- Job: closes the nose of an indoor robot car and aims two distance sensors, one to each side.
- Datum: the nose's apex on the wall's outer face, at the floor's top. Each half of the nose sweeps back 12°.
- Sensors: each has two round cans, 16 mm across and soldered 26 mm apart. Along each half they are centred 24 and 50 mm from the apex, 14 mm up. Their pitch and lean can stray by 0.3 mm. They are pushed in from behind.
- Floor: slots 12.4 x 3.25 mm, 21 and 44.5 mm along each half.
- Deck: lies flat, 26.5 mm above the floor, without slots here.
- The shop can't make a closed hole that is narrower than 2.1 mm at its widest point.
- The nose should be one piece, to save handwork. 300 a year.

One piece with two flat halves means a bend of 24° at the apex. I laser-cut the wall flat from 3 mm plywood and give it a hinge: five rows of slits at 2 mm pitch, open and closed rows in turn. Where they overlap, legs 1.5 mm wide and 2.25 mm long twist, four in a row, by 6° each. That is too much for dry plywood, so the strip is steamed and set over a form, to a 24 mm inside radius. Between the legs the two closed slits swell to 2.2 mm, wide enough for the shop.

Each half is 60 mm long, with two sprung tabs into the floor. The top edge is plain, as the deck has no slots.

The outer can's hole is round, at 16.3 mm. The inner one is 16.9 mm long, which takes up the stray in pitch while the outer hole locates the sensor.

The part in CadQuery (millimetres):

```python
"""Front wall. Steamed and set on a form to the bend in which it stands in the floor; the origin is the hinge's centre of curvature, at the shoulder."""

from math import degrees, radians, tan
import cadquery as cq

PLY = 3  # set to the measured sheet: the tabs' length and the bend follow it
LEAD_IN = 0.5
TAB = 12.5
SLIT = 0.5
TAB_SLIT_GAP = 8.5  # two slits make a spring finger of each edge of a tab
TAB_SLIT_PAST = 1.3  # beyond the shoulder
FLOOR_Z, WALL_H = 18, 26.5
FLOOR_TOP = FLOOR_Z + PLY
SWEEP = 12
HALF_FRONT = 60
HINGE_R = 24  # inside
HINGE_MID_R = HINGE_R + PLY / 2
HINGE_TANGENT = (HINGE_R + PLY) * tan(radians(SWEEP))
HINGE_ROWS, HINGE_PITCH = 5, 2
HINGE_EDGE_SLIT, HINGE_MID_SLIT = 8, 15  # where they overlap, an upper and a lower chain of four legs twist
HINGE_BELLY = 2.2  # between the chains the two closed slits swell to the laser's narrowest hole
FRONT_TABS = (21, 44.5)  # from the apex
RANGER_S, RANGER_Z = 37, 35
CAN_PLAY, CAN_STRAY = 0.3, 0.3  # the inner can's hole is longer by the stray each way, for the pitch and lean of soldered cans
CAN_D = 16
CAN_GAP = 26


def row(count, pitch):
    return [(k - (count - 1) / 2) * pitch for k in range(count)]


def tab(plane, x, width=TAB):
    return (
        cq.Workplane(plane)
        .polyline([
            (x - width / 2, 0),
            (x - width / 2, LEAD_IN - PLY),
            (x - width / 2 + LEAD_IN, -PLY),
            (x + width / 2 - LEAD_IN, -PLY),
            (x + width / 2, LEAD_IN - PLY),
            (x + width / 2, 0),
        ])
        .close()
        .extrude(PLY)
    )


def front_half():
    """One flat half of the front wall; x runs from the apex."""
    flat = cq.Plane(origin=(HINGE_R, -HINGE_TANGENT, 0), xDir=(0, 1, 0), normal=(1, 0, 0))
    half = (
        cq.Workplane(flat)
        .moveTo(HINGE_TANGENT, 0)
        .rect(HALF_FRONT - HINGE_TANGENT, WALL_H, centered=False)
        .extrude(PLY)
    )
    for x in FRONT_TABS:
        half = half.union(tab(flat, x))
    slits = (
        cq.Workplane(flat)
        .pushPoints([(x + dx, (TAB_SLIT_PAST - PLY) / 2) for x in FRONT_TABS for dx in row(2, TAB_SLIT_GAP)])
        .rect(SLIT, PLY + TAB_SLIT_PAST)
        .extrude(PLY)
    )
    hole, height = CAN_D + CAN_PLAY, RANGER_Z - FLOOR_TOP
    cans = (
        cq.Workplane(flat)
        .pushPoints([(RANGER_S + CAN_GAP / 2, height)])
        .circle(hole / 2)
        .extrude(PLY)
    )
    stray_cans = (
        cq.Workplane(flat)
        .pushPoints([(RANGER_S - CAN_GAP / 2, height)])
        .slot2D(hole + 2 * CAN_STRAY, hole)
        .extrude(PLY)
    )
    return half.cut(slits).cut(cans).cut(stray_cans)


def hinge_slit(closed):
    """One row of the hinge at the apex: a closed slit in the middle, or one from each edge."""
    between_chains = WALL_H / 2 - HINGE_EDGE_SLIT
    slit = cq.Workplane("YZ", origin=(HINGE_MID_R, 0, WALL_H / 2))
    if closed:
        slit = (
            slit.moveTo(-SLIT / 2, -HINGE_MID_SLIT / 2)
            .lineTo(SLIT / 2, -HINGE_MID_SLIT / 2)
            .lineTo(SLIT / 2, -between_chains)
            .threePointArc((HINGE_BELLY / 2, 0), (SLIT / 2, between_chains))
            .lineTo(SLIT / 2, HINGE_MID_SLIT / 2)
            .lineTo(-SLIT / 2, HINGE_MID_SLIT / 2)
            .lineTo(-SLIT / 2, between_chains)
            .threePointArc((-HINGE_BELLY / 2, 0), (-SLIT / 2, -between_chains))
            .close()
        )
    else:
        slit = slit.pushPoints([(0, y) for y in row(2, WALL_H - HINGE_EDGE_SLIT)]).rect(SLIT, HINGE_EDGE_SLIT)
    return slit.extrude(PLY, both=True)


def hinge_rows():
    """Place across the hinge and cutter of each row: open and closed rows take turns."""
    return [(s, hinge_slit(closed=k % 2)) for k, s in enumerate(row(HINGE_ROWS, HINGE_PITCH))]


half = front_half().rotate((0, 0, 0), (0, 0, 1), SWEEP)
wall = (
    cq.Workplane("XZ")
    .moveTo(HINGE_R, 0)
    .rect(PLY, WALL_H, centered=False)
    .revolve(2 * SWEEP, (0, 0, 0), (0, 1, 0))
    .rotate((0, 0, 0), (0, 0, 1), -SWEEP)
    .union(half)
    .union(half.mirror("XZ"))
)
for s, slit in hinge_rows():
    wall = wall.cut(slit.rotate((0, 0, 0), (0, 0, 1), degrees(s / HINGE_MID_R)))

result = wall
```
